Inside the robot's forearm, a braided bundle of motor leads 6 mm thick needs a fixed point before it goes on to a moving joint. Hold it with an ordinary cable tie up to 5 mm wide. The forearm offers a milled flat with two M3 threads, 8 mm apart and 5.8 mm deep. Measured from the middle between them, the bundle's axis runs parallel to the line through the threads, 13 mm to one side and 18 mm above the flat. The flat is 18 mm long along that line, and reaches 5 mm toward the bundle and 7 mm the other way. Past its edge on the bundle's side the space is open at that level. A cover closes the space 26.5 mm above it. The leads only push and pull by a few newtons, but they do it at every stroke. It is dry in there. 400 a year.

A bent angle puts a tie point above and beside two screws with one piece and one bend. It is 2 mm S355, laser-cut, 16 mm wide, bent to an inner radius of 2 mm and zinc-plated.

The leg's outer face stands 10 mm from the screw line, so a 6 mm bundle lying against it has its axis at 13. The leg is 24 mm high, which leaves 2.5 mm under the cover. A 6 x 2.5 mm slot sits 13 mm up. The tie goes through it and over the leg's end, so it straddles the bundle at 18 mm and cannot slide down.

The foot ends 4.5 mm behind the screws, inside the milled flat. On the other side the M3 heads keep about 3 mm from the start of the bend, so they seat flat.

The model, in build123d:

```python
"""Short cable bracket."""

from types import SimpleNamespace as Sizes
from build123d import *

def bracket_sizes(name, leg, wide=16, lengthwise=False, thick=2, foot=4.5, offset=10, pitch=8, screw=3):
    """A bent cable bracket; the harness is tied across the end of its leg, or lengthwise along it."""
    return Sizes(name=name, leg=leg, wide=wide, lengthwise=lengthwise, thick=thick, foot=foot, offset=offset, holes=[(-pitch / 2, 0), (pitch / 2, 0)], screw=screw)


TIE, TIE_SLOT = 6, (6, 2.5)  # from the end of the leg to the tie; its slot
SHORT_BRACKET = bracket_sizes("Short cable bracket", 24)
CLEAR = {2.5: 2.9, 3: 3.4, 4: 4.5, 5: 5.5, 6: 6.6}


def bent_strip(line, thick, wide):
    """A strip along a centre line in the YZ plane, bent with an inner radius of one thickness."""
    with BuildPart() as part:
        with BuildSketch(Plane.YZ):
            with BuildLine():
                FilletPolyline(*line, radius=1.5 * thick)
            trace(line_width=thick)
        extrude(amount=wide / 2, both=True)
    return part.part


def tie_slots(b):
    """Place, height and turn of the slots that keep the cable tie: a notch in each edge, or one slot across."""
    return [(s * b.wide / 2, b.leg - TIE, 90) for s in (1, -1)] if b.lengthwise else [(0, b.leg - 2 * TIE + 1, 0)]


b = SHORT_BRACKET

with BuildPart() as part:
    add(bent_strip([(b.foot, b.thick / 2), (b.thick / 2 - b.offset, b.thick / 2), (b.thick / 2 - b.offset, b.leg)], b.thick, b.wide))
    with Locations(*b.holes):
        Hole(CLEAR[b.screw] / 2)
    with BuildSketch(Plane.XZ):
        with Locations(*(Location((x, z), turn) for x, z, turn in tie_slots(b))):
            SlotOverall(*TIE_SLOT)
    extrude(amount=b.offset + 1, mode=Mode.SUBTRACT)

result = part.part
```
